- See-through body of a lit coolant panel, with reservoir, in a robot's torso. Water at 0.5 bar, indoors. 200 a year.
- Datum: x from its outer edge, z height above ground; the front face takes a 5 mm lid.
- Four 12 mm tubes meet the edge x = 88 at z = 422, 457, 521, 606, through G1/4 fittings 10 mm behind the front face.
- Two G1/4 hose barbs behind: inlet (24, 305), outlet (66, 305).
- Flow: inlet through the reservoir to 606; back at 521, on to 457; back at 422, to the outlet.
- Lid: M3 screws at (45, 385), (45, 490), (45, 615), (70, 440), (70, 555), (82.5, 365), (82.5, 400), (82.5, 585). Fill and drain plugs over x = 21, z = 358 to 640.
- Hangs on 6 mm sleeves at (10, 324), (88, 324), (10, 702), (88, 702).
- Room: x −5 to 110, z 291 to 735; x below 90 from z = 400 to 620.

It must be clear, watertight and threaded, so I cut it from cast acrylic. It is polished, and annealed before the lid is cemented on, because cement crazes acrylic that is still under stress.

The edge ports set the thickness: a 13.2 mm thread in 20 mm leaves 3.4 mm each side. Channels and reservoir are 14 mm deep and open to the front, so they are milled from one side and the floor stays 6 mm.

The channels are 8 mm wide and follow the flow order. One leaves the reservoir low, climbs beside it to z = 680 and comes down to the port at 606. The reservoir is 36 mm wide. At 0.5 bar its floor sees 0.05 × 36² / (2 × 6²) = 0.9 MPa. Its wall steps aside at three places to leave solid acrylic round the lid's screws.

The hanging holes are 6.5 mm on 6 mm sleeves, so the hanging screws do not squeeze the acrylic. The plate is 88 mm wide where the tubes meet it, and widens at top and foot to surround the right-hand holes.

The model, in CadQuery:

```python
"""Coolant plate."""

import math
import cadquery as cq

PITCH = {2: 0.4, 2.5: 0.45, 3: 0.5, 4: 0.7, 5: 0.8, 6: 1, 8: 1.25}
G14 = 13.16
PLATE_T = 20
CHANNEL_W = 8
CHANNEL_DEPTH = 14
PLATE_W = 88
PLATE_OUTLINE = ((0, 293, 3), (98, 293, 3), (98, 348, 6), (PLATE_W, 360, 6), (PLATE_W, 622, 6), (104, 640, 6), (104, 716, 3), (0, 716, 3))
RESERVOIR = (8, 44, 340, 655)
LAND_Z, LAND_HALF, LAND_X = (385, 490, 615), 14, 35  # its wall steps aside for the lid's screws
CHANNELS = (((66, 305), (72, 330), (72, 422)), ((72, 457), (72, 521)), ((72, 606), (72, 630), (88, 648), (88, 680), (57, 680), (57, 345), (36, 345)), ((24, 345), (24, 305)))
TUBE_Z = (422, 457, 521, 606)
HOSE_PORTS = (CHANNELS[0][0], CHANNELS[-1][-1])
PLATE_SCREWS = ((10, 324), (PLATE_W, 324), (10, 702), (PLATE_W, 702))
LID_SCREW_SPOTS = (*((45, z) for z in LAND_Z), (70, 440), (70, 555), *((82.5, z) for z in (365, 400, 585)))
SLEEVE_HOLE = 6.5
UP = (0, 0, 1)
RIGHT = (-1, 0, 0)


def polygon(corners):
    """A closed outline through corners (x, y, rounding), ready to extrude."""
    wire = cq.Wire.makePolygon([cq.Vector(x, y, 0) for x, y, _ in corners], close=True)
    for x, y, rounding in corners:
        corner = min(wire.Vertices(), key=lambda v: (v.Center() - cq.Vector(x, y, 0)).Length)
        wire = wire.fillet2D(rounding, [corner])
    return cq.Workplane("XY").newObject([wire]).toPending()


def tapped(d, spots, depth):
    """Blind threads down from z = 0, with their tapping holes three pitches deeper."""
    threads = cq.Workplane("XY").pushPoints(spots).circle(d / 2).extrude(-depth)
    return threads.union(cq.Workplane("XY").pushPoints(spots).circle((d - PITCH[d]) / 2).extrude(-(depth + 3 * PITCH[d])))


def reservoir_outline():
    x0, x1, z0, z1 = RESERVOIR
    lands = [corner for z in LAND_Z for corner in ((x1, z - LAND_HALF, 8), (LAND_X, z, 6), (x1, z + LAND_HALF, 8))]
    return polygon([(x0, z0, 8), (x1, z0, 8), *lands, (x1, z1, 8), (x0, z1, 8)])


TUBE_PORT_DEPTH, HOSE_PORT_DEPTH = 16, 12


def coolant_ports():
    return [((PLATE_W, z, -PLATE_T / 2), RIGHT, TUBE_PORT_DEPTH) for z in TUBE_Z] + [((x, z, -PLATE_T), UP, HOSE_PORT_DEPTH) for x, z in HOSE_PORTS]


def make_coolant_plate():
    """Reservoir and channels, open toward the lid at z = 0; x runs from the plate's outer edge, y is height above ground."""
    plate = polygon(PLATE_OUTLINE).pushPoints(PLATE_SCREWS).circle(SLEEVE_HOLE / 2).extrude(-PLATE_T)
    plate = plate.cut(reservoir_outline().extrude(-CHANNEL_DEPTH))
    for path in CHANNELS:
        for (ax, ay), (bx, by) in zip(path, path[1:]):
            length = math.hypot(bx - ax, by - ay)
            angle = math.degrees(math.atan2(by - ay, bx - ax))
            plate = plate.cut(
                cq.Workplane("XY")
                .center((ax + bx) / 2, (ay + by) / 2)
                .slot2D(length + CHANNEL_W, CHANNEL_W, angle)
                .extrude(-CHANNEL_DEPTH)
            )
    for start, way, depth in coolant_ports():
        start, way = cq.Vector(*start), cq.Vector(*way)
        plate = (
            plate.cut(cq.Workplane(obj=cq.Solid.makeCylinder(G14 / 2, 6, start, way)))
            .cut(cq.Workplane(obj=cq.Solid.makeCylinder(5.9, depth, start, way)))
            .cut(cq.Workplane(obj=cq.Solid.makeCone(5.9, 0, 3.5, start + way * depth, way)))
        )
    return plate.cut(tapped(3, LID_SCREW_SPOTS, 8))


result = make_coolant_plate()
```
